- We need 3,000 lift carriages a year for a rotary evaporator. Each carries a column with the glass and drive.
- Datum: midway between the guide rods, on the carriage's underside; x right, y rear, z up.
- Rods: 16 mm, x ±48, 312 mm free between end stops. Stroke 155. Two plain bushes per rod, 18 outside, 16 long, with 1 mm flanges that meet the stops.
- Lead screw: 8 mm, at the origin. Its nut enters from below: shank 10.2 x 10, two M3 screws at x ±8.
- Column wall: y 32, M4 screws at x ±26, z 79 and 143.
- On top: gas spring arm, M5 screws at x ±26, y 0.
- Depth stop: a ledge at x -66 to -56, y -33 to -17 meets the underside with at most 295 N.
- Weight: 82 N, 165 mm ahead of the rods.
- Room: x ±72. Ahead of y -15, keep x -50 to 72 free for gas spring and cable.

Rod bores, screw bosses and column supports can all run the full height, so one extruded section in 6063-T6 does the work. It is sawn, its bush bores are reamed and its screw holes tapped.

The height follows from the stroke: 312 - 155 - 2 for the flanges = 155 mm. The bushes at its ends are then 139 mm apart between centres, and the overhung weight loads each level with 82 x 165 / 139 = 97 N, which plain bushes carry.

A 6 mm web joins two 27 mm tubes, which leave 4.5 mm of wall around the bushes. Two 6 mm legs run back to the column and end in feet 16 mm wide, which give the M4 screws a flat seat. Bosses of 12 mm take the arm's screws. The central bore of 9.3 clears the lead screw, and widens to 10.3 at the bottom for the nut.

At the left a 4 mm fin reaches forward and overlaps the depth stop's ledge by 12 mm: 295 / 48 = 6 MPa.

CAD program (CadQuery, mm):

```python
"""Carriage."""

import cadquery as cq


def corners(x, y):
    return [(-x, -y), (x, -y), (x, y), (-x, y)]


LIFT_Y = 165
ROD_X = 48
NUT_SCREWS = [(-8, 0), (8, 0)]
NUT_SEAT = 10.3
BUSH_D = 18
CARRIAGE_H = 155
LEG_X = 26
CARRIAGE_SCREWS, ARM_SCREWS = [(x, z + 111) for x, z in corners(LEG_X, 32)], [(-LEG_X, 0), (LEG_X, 0)]  # four in the column wall, two in the gas spring arm
COLUMN_BACK = 200
COLUMN_WALL = 3
STOP_Y = 140


def turned(side):
    """All that lies between a side profile (r, z) and the axis."""
    profile = [(0, side[0][1]), *side]
    return cq.Workplane("XZ").polyline(profile).close().revolve(360, (0, 0, 0), (0, 1, 0))


def tapped(d, depth, plane, at):
    """Blind threads down from each place, with the tap drill's run-out."""
    core = TAP_DRILL[d] / 2
    thread = turned([(d / 2, 0), (d / 2, -depth), (core, -depth), (core, -depth - TAP_RUNOUT), (0, -depth - TAP_RUNOUT - 0.6 * core)]).val()
    return cq.Workplane(plane).pushPoints(at).eachpoint(lambda loc: thread.moved(loc), True)


TAP_DRILL, TAP_RUNOUT = {3: 2.5, 4: 3.3, 5: 4.2}, 2.5

back = COLUMN_BACK - COLUMN_WALL - LIFT_Y

web = cq.Workplane("XY").rect(2 * ROD_X, 6).extrude(CARRIAGE_H)
nut_block = cq.Workplane("XY").rect(25, 20).extrude(CARRIAGE_H).edges("|Z").fillet(5)

# lands on the depth stop
stop = (
    cq.Workplane("XY")
    .polyline([(-61, -3), (-61, STOP_Y - LIFT_Y - 4), (-57, STOP_Y - LIFT_Y - 4), (-57, -3)])
    .close()
    .extrude(CARRIAGE_H)
    .edges("|Z and <Y")
    .fillet(1)
)

leg = (
    cq.Workplane("XY")
    .polyline([
        (3, 0), (3, back - 12), (8, back - 8), (8, back),
        (-8, back), (-8, back - 8), (-3, back - 12), (-3, 0),
    ])
    .close()
    .extrude(CARRIAGE_H)
    .edges("|Z")
    .edges(cq.selectors.BoxSelector((-9, back - 13, -1), (9, back - 7, CARRIAGE_H + 1)))
    .fillet(2)
    .edges("|Z and >Y")
    .fillet(1)
)

rods = [(-ROD_X, 0), (ROD_X, 0)]
carriage = (
    web.union(nut_block)
    .union(stop)
    .union(cq.Workplane("XY").pushPoints(ARM_SCREWS).circle(12 / 2).extrude(CARRIAGE_H))
    .union(leg.translate((-LEG_X, 0, 0)))
    .union(leg.translate((LEG_X, 0, 0)))
    .union(cq.Workplane("XY").pushPoints(rods).circle(27 / 2).extrude(CARRIAGE_H))
    .cut(cq.Workplane("XY").pushPoints(rods).circle(BUSH_D / 2).extrude(CARRIAGE_H))
    .cut(cq.Workplane("XY").circle(9.3 / 2).extrude(CARRIAGE_H))
    .cut(turned([(NUT_SEAT / 2, 0), (NUT_SEAT / 2, 12), (0, 12 + 0.3 * NUT_SEAT)]))
)

top_plane = cq.Plane((0, 0, CARRIAGE_H), (1, 0, 0), (0, 0, 1))
bottom_plane = cq.Plane((0, 0, 0), (1, 0, 0), (0, 0, -1))
back_plane = cq.Plane((0, back, 0), (-1, 0, 0), (0, 1, 0))
carriage = (
    carriage.cut(tapped(5, 13, top_plane, ARM_SCREWS))
    .cut(tapped(3, 8, bottom_plane, NUT_SCREWS))
    .cut(tapped(4, 8.5, back_plane, CARRIAGE_SCREWS))
)

result = carriage
```
